This piece joins four wires of up to 4 mm² inside a plastic terminal body, carrying 24 A steadily and 300 A for one second; 10.2 million are needed a year. Measured from the body's middle (x), its open flank (y) and the rail's back (height), the chamber is 4.6 mm deep with a floor at height 18.2, which drops to 17.5 or lower within x ±10.2, and a roof at 27.4 above the contacts, which ends at x ±20.85 over the inner ones, and wires come down through throats whose outer edges are at x ±20.15 and ±30.45. Springs press each wire outward and hook their other leg under an edge at height 20.1, on seats facing outward at x ±10.7 and ±21.0; release buttons 3.6 mm wide dip to height 24.6 at x ±14.2 to 15.7 and ±24.5 to 26.0, jumper legs need 1.7 x 1.3 mm openings at x -2.4 and -7.4, y 2.55, and a wire may be pulled up with 50 N.

Copper ETP keeps the loss low, and one folded strip avoids joints between the four wires. A progressive die cuts and folds it from 0.9 mm strip, and tin plating follows.

A floor links four pockets, each with a side wall and a contact wall folded from it. The inner contact walls end at x ±21.0, so their backs serve as the outer springs' seats. Beside a jumper window the floor keeps (4.05 - 1.3) x 0.9 = 2.5 mm², or 121 A/mm² at 300 A.

Embossed pads bring the contact face to x ±19.95 and ±30.25, 0.2 mm inside the throats, so wires lie on copper. Notches down to height 24.5 clear the buttons. Teeth 0.3 mm high bite into the roof and hold the bar in place. Under a 50 N pull an inner contact wall fares worst, as the roof covers only 0.75 mm of its thickness. Its top edge stands 0.1 mm below the roof, so the tooth bears first, with 100 MPa on 0.67 x 0.75 mm, and may sink deeper into the plastic. After 0.1 mm the edge lands, and 2.6 x 0.75 mm bears with 26 MPa.

CAD program (CadQuery, mm):

```python
"""Current bar. A floor with four folded pockets: a side wall toward the open side, and a contact wall folded back from it."""

from math import radians, tan
import cadquery as cq

END = 36.1
TOP = 36.8
CLAMP_STEP = 10.3
CHAMBER_DEPTH = 4.6
CLAMP_Y = 2.55  # the middle of springs, buttons and jumper legs
BAR_T, BAR_R, BAR_W = 0.9, 0.75, 4.5
BAR_Y, BAR_Z = CHAMBER_DEPTH - BAR_W, 18.2
BAR_BEND = BAR_R + BAR_T
JOG_X, JOG, JOG_ANGLE = 9.7, 0.7, 27
CONTACT_X, CONTACT_BACK, CONTACT_LOW, CONTACT_TOP, SIDE_TOP = 20.1, 4.35, 20.1, 27.3, 26.8
PAD_AT, PAD, PAD_R, PAD_H = (2.9, 23.4), (1.9, 3.8), 0.3, 0.15  # embossed in each contact wall; it stands proud of the throat
PAD_X = CONTACT_X - PAD_H
TOOTH_L = 1
TOOTH_H = 0.3
SEAT_X, SEAT_TOP = CONTACT_X + BAR_T - CLAMP_STEP, 24.3  # the wall that a spring's heel is hooked under
NOTCH_X, NOTCH_Z = (14.1, 15.9), 24.5
SIDES = [(SEAT_X + BAR_R, CONTACT_X - BAR_R), (NOTCH_X[0] + CLAMP_STEP, CONTACT_X - BAR_R + CLAMP_STEP)]
RELIEF = 0.75  # the slits beside the folds are as wide as a punch
SETBACK_X, SETBACK = 6.4, 0.45  # the floor's edge leaves a punch's width to the walls in the flat
JUMPER_X, JUMPER_STEP, WINDOW = -4.9, 5, (1.7, 1.3)  # windows for jumper legs
MID_Z = BAR_Z - JOG


def outline(corners):
    """A sketch from corners (x, z, radius)."""
    shape = cq.Sketch().polygon([c[:2] for c in corners + corners[:1]])
    for x, z, r in corners:
        if r:
            shape.reset().vertices(cq.selectors.NearestToPointSelector((x, z, 0))).fillet(r)
    return shape.reset()


def at_depth(y):
    return cq.Workplane("XZ", origin=(0, y, 0))


back, fold_y, fold_z = BAR_Y + BAR_W, BAR_Y + BAR_BEND, BAR_Z + BAR_BEND
jog_end, lean = JOG_X + JOG / tan(radians(JOG_ANGLE)), BAR_T * tan(radians(JOG_ANGLE / 2))
bar = at_depth(back).placeSketch(
    outline([(0, MID_Z, 0), (JOG_X, MID_Z, BAR_BEND), (jog_end, BAR_Z, BAR_R), (SIDES[1][1], BAR_Z, 0), (SIDES[1][1], BAR_Z + BAR_T, 0),
             (jog_end - lean, BAR_Z + BAR_T, BAR_BEND), (JOG_X - lean, MID_Z + BAR_T, BAR_R), (0, MID_Z + BAR_T, 0)])
).extrude(BAR_W)
bar = bar.cut(cq.Workplane("XY").moveTo(SETBACK_X, BAR_Y).rect(END, 2 * SETBACK, centered=(False, True)).extrude(fold_z))

for start, end in SIDES:
    bar = bar.cut(
        cq.Workplane("XY").moveTo((start + end) / 2, BAR_Y).rect(end - start + 2 * RELIEF, 2 * BAR_BEND).extrude(fold_z)
    )
    side_wall = outline([(BAR_Y, BAR_Z, BAR_BEND), (back, BAR_Z, 0), (back, BAR_Z + BAR_T, 0), (BAR_Y + BAR_T, BAR_Z + BAR_T, BAR_R),
                         (BAR_Y + BAR_T, SIDE_TOP, 0), (BAR_Y, SIDE_TOP, 0)])
    bar = bar.union(cq.Workplane("YZ", origin=(start, 0, 0)).placeSketch(side_wall).extrude(end - start))

for x, way, high in [(SIDES[0][0], -1, SEAT_TOP), *[(end, 1, SIDE_TOP) for _, end in SIDES]]:
    # spring seat and contact walls
    wall = outline([(x - way, BAR_Y, 0), (x + way * BAR_BEND, BAR_Y, BAR_BEND), (x + way * BAR_BEND, CONTACT_BACK, 0),
                    (x + way * BAR_R, CONTACT_BACK, 0), (x + way * BAR_R, BAR_Y + BAR_T, BAR_R), (x - way, BAR_Y + BAR_T, 0)])
    bar = bar.union(cq.Workplane("XY", origin=(0, 0, CONTACT_LOW)).placeSketch(wall).extrude(high - CONTACT_LOW))

for step in (0, CLAMP_STEP):  # lips on top of the contact walls, each with a tooth, without flare
    bar = bar.union(
        cq.Workplane("YZ", origin=(CONTACT_X + step, 0, 0))
        .polyline([(fold_y, SIDE_TOP), (CONTACT_BACK, SIDE_TOP), (CONTACT_BACK, CONTACT_TOP), (CONTACT_BACK - TOOTH_L, CONTACT_TOP + TOOTH_H),
                   (CONTACT_BACK - TOOTH_L, CONTACT_TOP), (fold_y, CONTACT_TOP)])
        .close()
        .extrude(BAR_T)
    )

pad = cq.Sketch().rect(*PAD).vertices().fillet(PAD_R).reset()
for step in (0, CLAMP_STEP):  # contact pads, and the pits behind them
    bar = bar.union(cq.Workplane("YZ", origin=(PAD_X + step, *PAD_AT)).placeSketch(pad).extrude(PAD_H, taper=-45))
    bar = bar.cut(cq.Workplane("YZ", origin=(PAD_X + BAR_T + step, *PAD_AT)).placeSketch(pad).extrude(PAD_H, taper=-45))

for step, radius in ((0, 0.4), (CLAMP_STEP, 0)):  # notches under the buttons
    left, right = NOTCH_X[0] + step, NOTCH_X[1] + step
    notch = outline([(left, NOTCH_Z, radius), (right, NOTCH_Z, 0.4), (right, TOP, 0), (left, TOP, 0)])
    bar = bar.cut(at_depth(fold_y).placeSketch(notch).extrude(BAR_BEND))

bar = bar.mirror("YZ", union=True)

windows = cq.Sketch().rarray(JUMPER_STEP, 1, 2, 1).rect(*WINDOW).reset().vertices().fillet(BAR_T / 2).reset()
bar = bar.cut(cq.Workplane("XY", origin=(JUMPER_X, CLAMP_Y, 0)).placeSketch(windows).extrude(fold_z))

result = bar
```
